The forearm of a palletizing robot is a welded box. Its lower wall is still missing. Positions are from the elbow axis, along the forearm.

- Side walls: 4 mm thick, 190 mm deep, with inner faces 112 mm apart. The lower wall lies between them, flush with their edges.
- Elbow barrel: Ø280, at 0, welded to the wall's end.
- Rounded nose: begins at 1,350 mm and continues the wall.
- Three diaphragms inside, at 230, 660 and 1,160 mm, are welded to it.
- The upper wall has the same thickness as the lower one.
- Peak bending at the elbow: 6,100 N m.
- The elbow motor lifts this weight, so it should be light.
- 200 a year.

With the neighbours setting length and width, thickness is the real choice. At 4 mm for both flanges the box has a section modulus of about 130,000 mm³, and 6,100 N m gives 47 MPa. That leaves room for the welds, and the plate weighs only 4.4 kg. S355 matches the rest of the weldment.

The blank is a laser-cut rectangle, 112 × 1,243.6 mm, with no holes.

Its elbow end is cut square at 106.4 mm, where the inner edge just touches the barrel. The barrel curves away below that edge, so the outer edge stands 3.6 mm off. This wedge is a ready-made weld groove, and saves bevelling the end.

The part in build123d (millimetres):

```python
"""Forearm bottom."""

from math import ceil, dist, sqrt
from build123d import *

FORE_L = 1350
FORE_H, FORE_W, FORE_WALL = 190, 120, 4
BARREL_D = 280


def corners(length, width, x=0, y=0):
    return [(x + sx * length / 2, y + sy * width / 2) for sx, sy in ((1, 1), (-1, 1), (-1, -1), (1, -1))]


def broken(points):
    """An outline in which each corner (a, b, c) is chamfered by c."""
    out = []
    for before, p, after in zip([points[-1], *points], points, [*points[1:], points[0]]):
        for q in (before, after) if len(p) > 2 else (None,):
            f = p[2] / dist(p[:2], q[:2]) if q else 0
            out.append((p[0] + (q[0] - p[0]) * f, p[1] + (q[1] - p[1]) * f) if q else p)
    return out


def outline(points, plane=Plane.XY):
    points = broken(points)
    if sum(a[0] * b[1] - b[0] * a[1] for a, b in zip(points, [*points[1:], points[0]])) < 0:
        points.reverse()
    return plane * Face(Wire.make_polygon(points))


def cope(diameter, height):
    """How far from a barrel's axis a plate begins that meets it at this height."""
    return ceil(10 * sqrt((diameter / 2) ** 2 - height ** 2)) / 10


FORE_INSIDE = FORE_W - 2 * FORE_WALL

x0 = cope(BARREL_D, FORE_H / 2 - FORE_WALL)
with BuildPart() as part:
    extrude(outline(corners(FORE_L - x0, FORE_INSIDE, (x0 + FORE_L) / 2)), FORE_WALL)

result = part.part
```
